We need a cover for the electronics end of a robot's wrist joint, 12,000 a year. Students work beside the arm, so it will be knocked, and dust and splash must stay out.

Z is the joint's axis, with zero at the side port's axis; angles count from the port. The housing's rim is 75 mm across and lies on a plane that crosses the axis at z 26.8 and rises 20° toward the port. A foam gasket 3 mm wide and 3 thick lies on it, to be squeezed to 2.

Three threaded M3 posts, hexagons 5 mm across flats, end at z 44.5, at radius 29 and 60, 180 and 300°. The screws are M3 × 8 with 7 mm sealing washers. Inside are a 66 mm circuit board with its top at z 34.5 and, at radius 27.5 and 120°, a 5 mm release button that rises to z 47.9.

Keep it low: when the arm folds, this end can meet the forearm.

Knocks and 12,000 pieces a year point to a moulded cap, and polypropylene gives under a blow rather than cracking. The wall is 2 mm.

The dome leans inward from the seam, so it draws from the mould, then rounds over and ends at z 57. That clears the release button and stays low.

The three screws sit in wells 8 mm across, open to the side. Their 2 mm floors land on the posts at z 44.5, so the posts set the gasket's gap: 2 mm along Z, 1.9 square to the slanted rim. A hard-turned screw would crush the floors, though. Round their 4 mm holes, each post bears on 9 mm², where polypropylene yields at about 270 N, and an M3 screw reaches that at 0.16 N m. So the screws are to be tightened to 0.1 N m.

Round the seam runs a bead 5 mm high and 1.5 mm proud. Its skirt, 1.2 mm thick, laps the housing by 1 mm, so that a knock from the side goes into the housing and not into the screws. The skirt stands 0.3 mm off the housing, and the usual 3.4 mm holes would miss that by 0.1 mm: they leave only 0.2 mm round the screws, which would meet the knock first. So the holes are 4 mm and the wells 8, which leaves 0.5 mm round screws and washers. A flat rib 14 mm wide at its foot runs up the tall side.

The model, in build123d:

```python
"""Small cap."""

import math
from functools import cache
from build123d import *

DRAFT = 1
SLOPE = math.tan(math.radians(DRAFT))
POSTS = (60, 180, 300)  # standoffs for plate, board and cap, counted from the side port
CAP_LAP, CAP_SKIRT, BEAD_H, BEAD_OUT, WELL_D, CAP_HOLE = 1, 1.2, 5, 1.5, 8, 4  # the cap's skirt laps the housing, which takes a knock from the side; wells and holes stand wider off the screws
GASKET_T = 2


class Small:
    """Sizes of the small joint module that shape its cap. Z is its axis, with the cap toward +Z; the side port looks along +X."""

    r = 75 / 2
    rim_z, rim_slope = 26.8, 20
    cap_top, cap_edge, cap_taper, cap_wall, cap_rib = 57, 9, 1.6, 2, 14
    post_r, post_top = 29, 44.5
    well_z = post_top + cap_wall  # where the screws' washers sit


def polar(r, angle, z=0):
    return Vector(r * math.cos(math.radians(angle)), r * math.sin(math.radians(angle)), z)


def half_section(*points):
    """The section of a round piece, from (radius, z) corners; a third number chamfers that corner."""
    corners = []
    for before, here, after in zip(points[-1:] + points[:-1], points, points[1:] + points[:1]):
        at = Vector(*here[:2])
        corners += [at + (Vector(*other[:2]) - at).normalized() * here[2] for other in (before, after)] if len(here) > 2 else [at]
    return Face(Wire.make_polygon([(c.X, 0, c.Y) for c in corners]))


def turned(*points):
    with BuildPart() as piece:
        revolve(half_section(*points), Axis.Z)
    return piece.part


def ring(bore, d, z, height):
    return turned((bore / 2, z), (d / 2, z), (d / 2, z + height), (bore / 2, z + height))


def tongue(r, width, reach, z):
    """A round-ended strip from radius r outward along X."""
    half = width / 2
    return Face(Wire([Edge.make_three_point_arc((r, half, z), (r - half, 0, z), (r, -half, z)),
                      *Wire.make_polygon([(r, -half, z), (reach, -half, z), (reach, half, z), (r, half, z)], close=False).edges()]))


def rib(r, width, reach, tip_z, root_z):
    """A boss at radius r that is tied to the wall outside it, and thickens toward its root."""
    with BuildPart() as piece:
        loft([tongue(r, width, reach, tip_z), tongue(r, width + 2 * SLOPE * abs(root_z - tip_z), reach, root_z)], ruled=True)
    return piece.part


def sloped(z, slope, x=0):
    """A plane through the axis at z that rises toward the side port."""
    a = math.radians(slope)
    return Plane((x, 0, z + x * math.tan(a)), x_dir=(math.cos(a), 0, math.sin(a)), z_dir=(-math.sin(a), 0, math.cos(a)))


def oval(r, z, slope, x=0):
    """The slanted cut through an upright cylinder."""
    return Face(Wire([Edge.make_ellipse(r / math.cos(math.radians(slope)), r, sloped(z, slope, x))]))


def cap_form(s, inset, drop):
    """The cap's dome: it leans in from the slanted seam, rounds over and ends in a low crown."""
    foot, r, edge = s.rim_z - CAP_LAP, s.r - s.cap_taper - s.cap_edge, s.cap_edge - inset
    shift, spring_z = s.cap_taper * 0.7, s.cap_top - 1.2 - s.cap_edge
    on_edge = lambda a: Vector(r + edge * math.cos(math.radians(a)), 0, spring_z + edge * math.sin(math.radians(a)))
    start, end, top = on_edge(5), on_edge(86), Vector(0, 0, s.cap_top - inset)
    crown = Face(Wire([Edge.make_three_point_arc(start, on_edge(45), end),
                       Edge.make_three_point_arc(end, (end.X / 2, 0, top.Z - (top.Z - end.Z) * 0.26), top),
                       Edge.make_line(top, (0, 0, start.Z)), Edge.make_line((0, 0, start.Z), start)]))
    with BuildPart() as form:
        loft([oval(s.r - inset, foot - drop, s.rim_slope), oval(start.X, start.Z, 0, shift)], ruled=True)
        revolve(crown.moved(Pos(shift, 0, 0)), Axis((shift, 0, 0), (0, 0, 1)))
    return form.part


@cache
def cap_outside(s):
    """Dome, bead round the seam, and the flat rib up the tall side."""
    foot = s.rim_z - CAP_LAP
    low = foot - s.r * math.tan(math.radians(s.rim_slope))
    pad = lambda x, w, z: Face(Wire.make_polygon([(-x, -w / 2, z), (8 - x, -w / 2, z), (8 - x, w / 2, z), (-x, w / 2, z)]))
    with BuildPart() as outside:
        add(cap_form(s, 0, -1))
        loft([oval(s.r + BEAD_OUT, foot, s.rim_slope), oval(s.r + BEAD_OUT - 0.15, foot + BEAD_H - 0.7, s.rim_slope),
              oval(s.r + BEAD_OUT - 0.8, foot + BEAD_H, s.rim_slope)], ruled=True)
        loft([pad(s.r + 0.2, s.cap_rib, low + BEAD_H - 0.5), pad(s.r + 0.4 - 1.3 * s.cap_taper, s.cap_rib - 3, s.well_z - 10)], ruled=True)
        with Locations(*[Rot(0, 0, a) for a in POSTS]):
            add(rib(s.post_r, WELL_D, s.r + 3, s.well_z, s.cap_top), mode=Mode.SUBTRACT)
    return outside.part


@cache
def cap_room(s):
    with BuildPart() as room:
        add(cap_form(s, s.cap_wall, 1))
        loft([oval(s.r + BEAD_OUT - CAP_SKIRT - SLOPE * z, s.rim_z + z, s.rim_slope) for z in (-2.5 * CAP_LAP, GASKET_T)], ruled=True)  # register and gasket's seat
        with Locations(*[Rot(0, 0, a) for a in POSTS]):
            add(rib(s.post_r, WELL_D + 1.7 * s.cap_wall, s.r + 3, s.well_z - s.cap_wall, s.cap_top), mode=Mode.SUBTRACT)
        with Locations(*[polar(s.post_r, a) for a in POSTS]):
            add(ring(0, CAP_HOLE, s.well_z, -s.cap_wall))
    return room.part


s = Small

with BuildPart() as piece:
    add(cap_outside(s))
    add(cap_room(s), mode=Mode.SUBTRACT)

result = piece.part
```
